Design the bracket that holds a floor post's column upright on its steel base plate, yet lets it be drawn out horizontally to the back, without lifting, when the post is exchanged. With the centre of the column's foot as datum, the column is 82 mm wide and 41 mm deep with 4.5 mm corner radii, two M10 rods run through it from side to side at heights of 25 and 75 mm and can each pull 12 kN, and its front holes, 20.5 mm either side of centre at the same heights, must stay open to M10 bolts. It must hold the column against 4.5 kN acting 64 mm to one side or 43.5 mm to front or back, keep clear of M10 anchor nuts on a 110 mm square and end below 130 mm, where cable brackets begin; 20,000 a year, indoors.

Drawing the column out level rules out a closed sleeve, so this is a U, open at the back. It is 6 mm S235, which bends easily and welds to the base.

The height of 100 mm puts both rods 25 mm from an edge. The legs are 83 mm apart inside, giving 0.5 mm of play a side. They are free at the top and back, so the rods can pull them onto the column; I estimate that the upper one spends about 5 kN on this. At 50 mm deep overall, the legs reach 2.5 mm past the column's back.

A progressive die pierces the eight 11 mm holes and bends the legs to a 6 mm inside radius, equal to the thickness. That radius only just clears the column's corners, which touch after about 0.1 mm of forward movement. Tipping to the open back rests on the rods and their grip, and needs a test.

CAD program (FreeCAD, mm):

```python
"""Shoe."""

import FreeCAD as App
import Part
from FreeCAD import Vector

STRUT = 41
HOLE_D, HOLE_PITCH, ROWS = 11, 50, 11  # clearance for M10, in both sides and in the web
ROW_Z = [(row + 0.5) * HOLE_PITCH for row in range(ROWS)]
PLATE = 6
SHOE_H, SHOE_DEPTH, SHOE_BEND = 100, 50, 6
SHOE_PLAY = 0.5  # a side; the legs' free rear corners close it with 5 kN of the upper rod's 12
SHOE_X, SHOE_Y = STRUT + SHOE_PLAY + PLATE, STRUT / 2 + SHOE_PLAY + PLATE
BOLT_Z = ROW_Z[:2]


def bent_block(half_width, front_y, depth, radius):
    """A block of the shoe's height with its two upright front edges rounded."""
    block = Part.makeBox(2 * half_width, depth, SHOE_H, Vector(-half_width, front_y, 0))
    front_edges = [
        edge
        for edge in block.Edges
        if edge.CenterOfMass.y < 0 and abs(edge.CenterOfMass.z - SHOE_H / 2) < 1
    ]
    return block.makeFillet(radius, front_edges)


inside = bent_block(SHOE_X - PLATE, PLATE - SHOE_Y, SHOE_DEPTH - PLATE, SHOE_BEND)
web_holes = [
    Part.makeCylinder(HOLE_D / 2, SHOE_Y, Vector(x, 0, z), Vector(0, -1, 0))
    for x in (-STRUT / 2, STRUT / 2)
    for z in BOLT_Z
]
side_holes = [
    Part.makeCylinder(HOLE_D / 2, 2 * SHOE_X, Vector(-SHOE_X, 0, z), Vector(1, 0, 0))
    for z in BOLT_Z
]
shoe = bent_block(SHOE_X, -SHOE_Y, SHOE_DEPTH, SHOE_BEND + PLATE).cut(inside)
for hole in web_holes + side_holes:
    shoe = shoe.cut(hole)

result = shoe.removeSplitter()
Part.show(result)
```
